Design the part that keeps a castor's swivel bearings in their block from below. Datum: the block's underside, z up; the robot's rear leg stands over x = 0, y = 0.

- Block underside: x from −43 to 43, y from −26 to 80.
- Bearing: outer ring 32 across, flush with the underside, centred at y = 52. A pin turns in it; below the bearing the pin is 20 across.
- Threads: M5, 11 deep, at x = ±18, y = 34 and 70.
- A 20 mm drain at x = 0, y = 0 must stay open.
- The castor's fork turns beneath, its top at z = −8.
- The wheel's weight on the ground presses the bearings upward, into the block. Only when the machine is lifted do fork and wheel, about 3 kg, hang on this part; allow 100 N.
- Rain and mud; ten a year.

The part carries only 100 N, so thickness is a matter of room. Between block and fork there are 8 mm. A 3 mm plate and an M5 button head of 2.75 use 5.75, which leaves 2.25 for the turning fork.

A flat plate of 5052 aluminium resists wet soil uncoated, and a laser cuts all of it in one go; tumbling breaks the edges.

The bore over the bearing is 26. It covers the 32 ring by 3 all round and clears the 20 pin by 3. Four 5.5 holes stand in a 36 square round it, close to the load. A 20 hole continues the drain. The outline follows the block's, 86 x 106 with corners of 3.

The model, in build123d:

```python
"""Bearing retainer. Here z = 0 is the plate's own underside, 3 below the block's; x and y are the brief's."""

from build123d import *

CLEAR = {3: 3.4, 4: 4.5, 5: 5.5, 6: 6.6, 8: 9}


def square_of(side, z, x=0, y=0):
    return [(x + i * side / 2, y + j * side / 2, z) for i, j in ((1, 1), (-1, 1), (-1, -1), (1, -1))]


BLOCK_W = 86
BLOCK_FRONT = -26
BLOCK_BACK = 80
BLOCK_R = 3
SWIVEL_Y = 52
POCKET_DRAIN = 20  # through floor and retainer: it opens all four slots of the leg
RETAINER_BOLTS = [(x, y) for x, y, _ in square_of(36, 0, 0, SWIVEL_Y)]
CAP_T = 3
RETAINER_BORE = 26


def outline(points, radius=0, plane=Plane.XY, holes=()):
    """A sketch through corners, rounded, with round holes (diameter, centres)."""
    if sum(a[0] * b[1] - a[1] * b[0] for a, b in zip(points, [*points[1:], points[0]])) < 0:
        points = points[::-1]
    with BuildSketch(plane) as sketch:
        Polygon(*points, align=None)
        if radius:
            fillet(sketch.vertices(), radius)
        for d, centres in holes:
            with Locations(*centres):
                Circle(d / 2, mode=Mode.SUBTRACT)
    return sketch.sketch


def oblong(w, h, radius, z=0, at=(0, 0), holes=()):
    return outline([(x, y) for x, y in ((at[0] + i * w / 2, at[1] + j * h / 2) for i, j in ((1, 1), (-1, 1), (-1, -1), (1, -1)))], radius, Plane.XY.offset(z), holes)


def block_outline(front=BLOCK_FRONT, holes=()):
    return oblong(BLOCK_W, BLOCK_BACK - front, BLOCK_R, at=(0, (front + BLOCK_BACK) / 2), holes=holes)


def bearing_retainer_blank():
    return block_outline(holes=[(CLEAR[5], RETAINER_BOLTS), (RETAINER_BORE, [(0, SWIVEL_Y)]), (POCKET_DRAIN, [(0, 0)])])


with BuildPart() as part:
    extrude(bearing_retainer_blank(), CAP_T)

result = part.part
```
